This is the lower half of a hinged bench case for one sensor wafer. Datum: wafer axis; z = 0 where the rims meet, up positive; x away from the hinge. Sizes in mm.

- Wafer: 300 ± 0.2 x 0.775, back at z = −1.5, on eight soft cushions 4.5 high, 4 bore, centred at radius 147. Fingers must reach its edge.
- Lid skirt, 2 thick, rests at z = 0. Its outline is radius 160, with front lobes 100 wide to radius 180 at ±44°, and rear corners at (−92.5, ±157.4) and (−160.5, ±118). Dust must stay out.
- Lid hinge bars: 4 diameter, at least 20.4 free between their cheeks, at x = −168, y = ±95.5, z = 0. They snap in, turn 183° and pull with 10 N each.
- Lid catches at ±72°: arms 10.5 wide, 1.7 thick, outer face at radius 165.6; barbs 1.2 proud, raked 23°, gripping near z = −2.
- See-through, cleanroom use, 2,000 a year.

The base must be clear, springy at the hinge and full of small features, so I mould it in polycarbonate with a 2 mm wall.

The pocket is 301 mm across, 0.8 mm over the largest wafer, and flares at 24° above it. Its two rear corners widen for fingers. Eight pegs, 4.2 mm across, stretch the 4 mm cushion bores and so hold them without glue.

A deck 3.5 mm high stands 0.5 mm inside the lid's skirt, giving dust a bent path.

At each hinge, two open cradles carry the bar with 0.2 mm of clearance. Between them a hook 7.5 mm wide and 1.6 mm thick curls 1.3 mm past the crown. At 10 N its bending stress is about 10 × 4.3 / 3.1 = 14 MPa. The space under the hook is open to the tool.

Each latch tab has a 3.7 x 12.5 mm window. Its outer sill is raked 23° to match the barb, and its inner edge stops a pinched arm after 1.8 mm.

The model, in build123d:

```python
"""Base."""

from math import cos, radians, sin, tan
from build123d import *

WALL, RIB, DRAFT, BLEND, ROOT = 2, 1.2, 2, 1, 0.5
RIM_R, LOBE_R, BACK_X, LOBE_CORNER, LOBE_ROOT = 160, 180, -160.5, 14, 4.5
FRONT_ANGLE, FRONT_W, REAR_ANGLE, REAR_W = 44, 100, 137, 104
BACK_HALF, REAR_TIP = 118, 175
HINGE_X = -168
HINGE_Y = 95.5
BAR_D = 4
BAR_L = 20
PLAY, TAPER, LAND = 0.2, 0.2, 0.5  # running clearance; draft over a snap arm's length; flat on its barb
RIB_DRAFT, SHUT_OFF = 0.6, 3  # draft on ribs and pins, and where steel closes on steel
LATCH_ANGLE = 72
LATCH_R = 165.6
LATCH_BITE = 1
RAKE = 23
POCKET_D = 301
GUIDE_Z, GUIDE, LEDGE_Z, LEDGE = -1, 24, -6, 2.2  # over the wafer the wall flares to lead it in
PAD_R, PAD_W, PAD_ANGLES = 147, 8, (30.5, 57.5, 123, 145)
CUSHION_D = 6
PEG_D = 4.2
PEG_H = 2
FLANGE, SKIRT_GAP = 3.5, 0.5
DECK_Z, FLOOR_Z, FOOT_Z, RECESS_Z = 3.5, -10, -16, -6
BAY_X, BAY_MOUTH, BAY_HALF = -151, (-120, 73), 88
RECESS_R, RECESS_INSET, RECESS_SIDES = 157, 9.5, ((-22, 22), (-26, 25))
FOOT_R, FOOT_ARCS = (91, 106), ((4, 125), (143.5, 216.5), (235, 356))
PANEL_R = (69.5, 75.5)
RING_D, RING_AT, RING_H = 22, (130, 71), 1.5
RIB_H, RIB_START, RIB_SIDES, CROSS_RIB_X = 3, 104, ((-38.5, 38.5), (-42, 52)), -138
HOOK_W, HOOK_T, HOOK_TIP, HOOK_TOP = 7.5, 1.6, 1.3, 5.5  # its tip curls past the bar's crown
SOCKET_Z, CRADLE_W, HORN_T = -17, 3.2, 3
GUSSET_T = 1.8
GUSSET_Z = -6.5
GUSSET_SPLAY = 19
GUSSET_LS = (14.5, 14)
TAB_W, TAB_R, TAB_CURVE, WINDOW = 36, 174, 45, (3.7, 12.5)  # the window's inner edge stops a pinched catch
LOBES = (FRONT_ANGLE, REAR_ANGLE)


def polar(r, angle, aside=0):
    a = radians(angle)
    return r * cos(a) - aside * sin(a), r * sin(a) + aside * cos(a)


def grown(plan, by):
    """The faces of a plan, wider by so much all round."""
    return [Face(f.outer_wire().offset_2d(by)) if by else f for f in plan.faces()]


def drafted(plan, z0, z1, grow=0, blend=0, draft=DRAFT, mode=Mode.ADD):
    """Extrudes a plan from z0 to z1 with draft, and rounds the far edge."""
    solids = []
    for face in grown(plan, grow):
        solid = Solid.extrude(face, (0, 0, abs(z1 - z0)))
        solid = solid.draft(solid.faces().filter_by(Plane.XY, reverse=True), Plane.XY, draft)
        solid = solid.fillet(blend, solid.faces().sort_by(Axis.Z)[-1].edges()) if blend else solid
        solids.append(Pos(Z=z0) * (solid if z1 > z0 else solid.mirror(Plane.XY)))
    add(solids, mode=mode)


def tapered(section, width, widest, draft=SHUT_OFF):
    """A section in the XZ plane, so wide at z = 0, with draft on its sides both ways from the level `widest`."""
    slope = tan(radians(draft))
    side = [(width / 2 + slope * (abs(widest) - abs(rise)), widest + rise) for rise in (-25, 0, 25)]
    with BuildPart(mode=Mode.PRIVATE) as body:
        with BuildSketch(Plane.YZ):
            Polygon(*side, *[(-y, z) for y, z in reversed(side)], align=None)
        extrude(amount=LOBE_R, both=True)
        extrude(section, width, both=True, mode=Mode.INTERSECT)
    return body.part


def upright(points):
    """A face through (x, z) points."""
    return Face(Wire.make_polygon([(x, 0, z) for x, z in points]))


def blend_last(z, radius):
    """Rounds the edges that the last feature left at level z."""
    fillet(edges(Select.LAST).filter_by_position(Axis.Z, z - 0.01, z + 0.01), radius)


def emboss(plan, z0, z1, mouth=WALL):
    """Sinks a hollow from the face at z0 to z1, with an even wall behind it."""
    wall = WALL if z1 > z0 else -WALL
    drafted(plan, z0 + wall, z1 + wall, WALL, ROOT + WALL)
    blend_last(z0 + wall, ROOT)
    drafted(plan, z0, z1, blend=BLEND, mode=Mode.SUBTRACT)
    blend_last(z0, mouth)


def revolved(points, mode=Mode.ADD):
    """Revolves a section of (r, z) points about the axis."""
    revolve(upright(points), Axis.Z, mode=mode)


def discs(d, places=((0, 0),)):
    with BuildSketch(mode=Mode.PRIVATE) as plan:
        with Locations(*places):
            Circle(d / 2)
    return plan.sketch


def oblongs(length, width, corner, places):
    with BuildSketch(mode=Mode.PRIVATE) as plan:
        with Locations(*places):
            RectangleRounded(length, width, corner)
    return plan.sketch


def arcs(radii, spans, corner=0):
    with BuildSketch(mode=Mode.PRIVATE) as plan:
        for start, end in spans:
            Polygon((0, 0), *[polar(3 * radii[1], a) for a in (start, (start + end) / 2, end)], align=None)
        Circle(radii[1], mode=Mode.INTERSECT)
        Circle(radii[0], mode=Mode.SUBTRACT)
        if corner:
            fillet(plan.vertices(), corner)
    return plan.sketch


def lanes(sides):
    """A strip along each of the four lobes, between two offsets from its middle line."""
    with BuildSketch(mode=Mode.PRIVATE) as plan:
        for angle, (right, left) in zip(LOBES, sides):
            with Locations(*[Rot(Z=s * angle) * Pos(RIM_R, s * (right + left) / 2) for s in (1, -1)]):
                Rectangle(RIM_R, left - right)
    return plan.sketch


def outline(rounded=True):
    """The lid's rim: a circle with two front lobes, two rear lobes and a straight back."""
    with BuildSketch(mode=Mode.PRIVATE) as plan:
        with Locations(Rot(Z=FRONT_ANGLE), Rot(Z=-FRONT_ANGLE)):
            Rectangle(2 * LOBE_R, FRONT_W, align=(Align.MIN, Align.CENTER))
        Circle(LOBE_R, mode=Mode.INTERSECT)
        rear = [polar(0, REAR_ANGLE, -REAR_W / 2), polar(REAR_TIP, REAR_ANGLE, -REAR_W / 2), (BACK_X, BACK_HALF)]
        Polygon(*rear, *[(x, -y) for x, y in reversed(rear)], align=None)
        with Locations(Rot(Z=180)):
            Circle(RIM_R)
        if rounded:
            fillet(plan.vertices().sort_by_distance((0, 0, 0))[6:], LOBE_CORNER)
            fillet(plan.vertices().sort_by_distance((0, 0, 0))[:6], LOBE_ROOT)
    return plan.sketch


def lobe_fields(sides, inner_r, inset):
    """A field on each lobe, from a circle out to near the rim."""
    with BuildSketch(mode=Mode.PRIVATE) as plan:
        add(lanes(sides))
        add(grown(outline(rounded=False), -inset), mode=Mode.INTERSECT)
        Circle(inner_r, mode=Mode.SUBTRACT)
        fillet(plan.vertices(), 2)
    return plan.sketch


HINGES = [Pos(HINGE_X, s * HINGE_Y) for s in (1, -1)]
LATCHES = [Rot(Z=s * LATCH_ANGLE) for s in (1, -1)]
PADS = [Rot(Z=s * a) * Pos(PAD_R, 0) for a in PAD_ANGLES for s in (1, -1)]
LIP_R = RIM_R - WALL - SKIRT_GAP
SEAT_R = BAR_D / 2 + PLAY
HORN_X = -SEAT_R - HORN_T
REACH = BACK_X - FLANGE - HINGE_X
SILL_R = LATCH_R + PLAY
NOSE_R = SILL_R + LATCH_BITE


def hinge_socket():
    """Two cradles for the bar, braced to the walls behind them, and between them a hook that snaps over it."""
    back, front, spread, lip = -SEAT_R - HOOK_T, REACH + TAPER, (BAR_L - CRADLE_W) / 2, FLANGE + 2 * WALL + SKIRT_GAP
    with BuildSketch(Plane.XZ, mode=Mode.PRIVATE) as cradle:
        Polygon((HORN_X, BAR_D / 2), (HORN_X - TAPER, SOCKET_Z), (SEAT_R, SOCKET_Z), (front, -WALL), (front, 0), (REACH, BAR_D / 2), align=None)
        Circle(SEAT_R, mode=Mode.SUBTRACT)
        Polygon((-SEAT_R, 0), (SEAT_R, 0), (SEAT_R + TAPER, BAR_D), (-SEAT_R - TAPER, BAR_D), align=None, mode=Mode.SUBTRACT)
    with BuildSketch(Plane.XZ, mode=Mode.PRIVATE) as hook:
        Polygon((back - TAPER, SOCKET_Z), (-SEAT_R - TAPER, SOCKET_Z), (-SEAT_R, 0), (HOOK_TIP + 0.05, 0), (HOOK_TIP, SEAT_R + LAND),
                (back + 1, HOOK_TOP), (back, HOOK_TOP), align=None)
        Circle(SEAT_R, mode=Mode.SUBTRACT)
    bridge = upright([(HORN_X - TAPER, SOCKET_Z), (-SEAT_R - ROOT, SOCKET_Z), (-SEAT_R - ROOT - TAPER, SOCKET_Z + WALL), (HORN_X, SOCKET_Z + WALL)])
    with BuildPart(mode=Mode.PRIVATE) as socket:
        add([tapered(hook.sketch, HOOK_W, SOCKET_Z), tapered(bridge, 2 * spread, 0)])
        for side, length in zip((1, -1), GUSSET_LS):
            gusset = upright([(0, -1), (-RIB, SOCKET_Z + WALL), (length, GUSSET_Z), (length - RIB, DECK_Z - 1), (lip, DECK_Z - 1), (lip, -1)])
            add(Pos(0, side * spread) * tapered(cradle.sketch, CRADLE_W, SOCKET_Z, RIB_DRAFT))
            add(Pos(REACH - 1, side * spread) * Rot(Z=side * GUSSET_SPLAY) * tapered(gusset, GUSSET_T, DECK_Z, RIB_DRAFT))
    return socket.part


def latch_tab():
    """A thumb plate with a bead along its curved edge."""
    with BuildPart(mode=Mode.PRIVATE) as tab:
        with BuildSketch(mode=Mode.PRIVATE) as plan:
            with Locations((TAB_R - TAB_CURVE, 0)):
                Circle(TAB_CURVE)
            with Locations((LIP_R, 0)):
                Rectangle(TAB_CURVE, TAB_W, align=(Align.MIN, Align.CENTER), mode=Mode.INTERSECT)
            fillet(plan.vertices().filter_by_position(Axis.X, RIM_R, TAB_R - 1), 2)
        drafted(plan.sketch, -WALL, RING_H, blend=0.5)
        drafted(discs(2 * (TAB_CURVE - WALL), [(TAB_R - TAB_CURVE, 0)]), RING_H, 0, mode=Mode.SUBTRACT)
    return tab.part


rim, flare = outline(), tan(radians(GUIDE))
socket, tab = hinge_socket(), latch_tab()
with BuildPart() as base:
    # flange, and the raised deck that the lid's skirt fits over
    drafted(rim, -WALL, 0, FLANGE)
    drafted(rim, 0, DECK_Z, LIP_R - RIM_R, 1.5)
    drafted(rim, -WALL, DECK_Z - WALL, LIP_R - RIM_R - WALL, mode=Mode.SUBTRACT)
    # stepped wafer pocket with a flared mouth, and finger room in its two back corners
    with BuildSketch(mode=Mode.PRIVATE) as pocket:
        Circle(POCKET_D / 2)
        Polygon(BAY_MOUTH, (BAY_X, BAY_HALF), (BAY_X, -BAY_HALF), (BAY_MOUTH[0], -BAY_MOUTH[1]), align=None)
        fillet([v for v in pocket.vertices() if v.X < 0], 4.5)
    drafted(pocket.sketch, DECK_Z - WALL, LEDGE_Z - WALL, WALL + 0.8, BLEND, draft=7)
    drafted(pocket.sketch, DECK_Z, GUIDE_Z, (DECK_Z - GUIDE_Z) * flare, draft=GUIDE, mode=Mode.SUBTRACT)
    blend_last(DECK_Z, BLEND)
    drafted(pocket.sketch, GUIDE_Z, LEDGE_Z, mode=Mode.SUBTRACT)
    lower = Sketch(grown(pocket.sketch, -LEDGE))
    emboss(lower, LEDGE_Z, FLOOR_Z, mouth=0.3)
    # lobe recesses, feet and centre panel
    emboss(lobe_fields(RECESS_SIDES, RECESS_R, RECESS_INSET), DECK_Z, RECESS_Z)
    emboss(arcs(FOOT_R, FOOT_ARCS, 2), FLOOR_Z, FOOT_Z)
    revolved([(0, FLOOR_Z), (PANEL_R[1] + 1.4 * WALL, FLOOR_Z), (PANEL_R[0] + 0.4 * WALL, FOOT_Z - WALL), (0, FOOT_Z - WALL)])
    revolved([(0, FLOOR_Z), (PANEL_R[1], FLOOR_Z), (PANEL_R[0], FOOT_Z), (0, FOOT_Z)], Mode.SUBTRACT)
    # floor ribs and rings
    with BuildSketch(mode=Mode.PRIVATE) as ribs:
        with Locations(*[Rot(Z=s * a) * Pos(RIB_START, s * y) for a, ys in zip(LOBES, RIB_SIDES) for y in ys for s in (1, -1)]):
            Rectangle(50, RIB, align=(Align.MIN, Align.CENTER))
        with Locations((CROSS_RIB_X, 0)):
            Rectangle(RIB, POCKET_D)
        Circle(POCKET_D / 2, mode=Mode.INTERSECT)
        add(grown(lower, ROOT), mode=Mode.INTERSECT)
    drafted(ribs.sketch, FLOOR_Z - 0.2, FLOOR_Z + RIB_H)
    rings = [polar(RING_AT[0], s * RING_AT[1]) for s in (1, -1)]
    drafted(discs(RING_D, rings), FLOOR_Z, FLOOR_Z + RING_H)
    drafted(discs(RING_D - 2 * RIB, rings), FLOOR_Z + RING_H, FLOOR_Z, mode=Mode.SUBTRACT)
    # eight cored pads under the wafer's edge, each with a peg for a cushion
    drafted(oblongs(CUSHION_D, PAD_W, 2.5, [at * Pos(-ROOT, 0) for at in PADS]), FLOOR_Z - 0.2, LEDGE_Z)
    drafted(oblongs(CUSHION_D, PAD_W - 2 * WALL, BLEND, [at * Pos(WALL - ROOT, 0) for at in PADS]), FLOOR_Z - WALL, LEDGE_Z - WALL, mode=Mode.SUBTRACT)
    drafted(discs(PEG_D, PADS), LEDGE_Z, LEDGE_Z + PEG_H, blend=ROOT, draft=RIB_DRAFT)
    # hinge sockets, and latch tabs with a window and a raked sill for each catch
    add([HINGES[0] * socket, HINGES[1] * socket.mirror(Plane.XZ)])
    sill = upright([(LATCH_R, -WALL), (NOSE_R + PLAY, (LATCH_BITE + 2 * PLAY) * tan(radians(RAKE)) - WALL), (NOSE_R + 1, -WALL)])
    groove = tapered(sill, WINDOW[1], -WALL)
    with Locations(*LATCHES):
        add(tab)
        add(groove, mode=Mode.SUBTRACT)
    drafted(oblongs(*WINDOW, 0.5, [at * Pos(SILL_R - WINDOW[0] / 2, 0) for at in LATCHES]), 0, -WALL, mode=Mode.SUBTRACT)

result = base.part
```
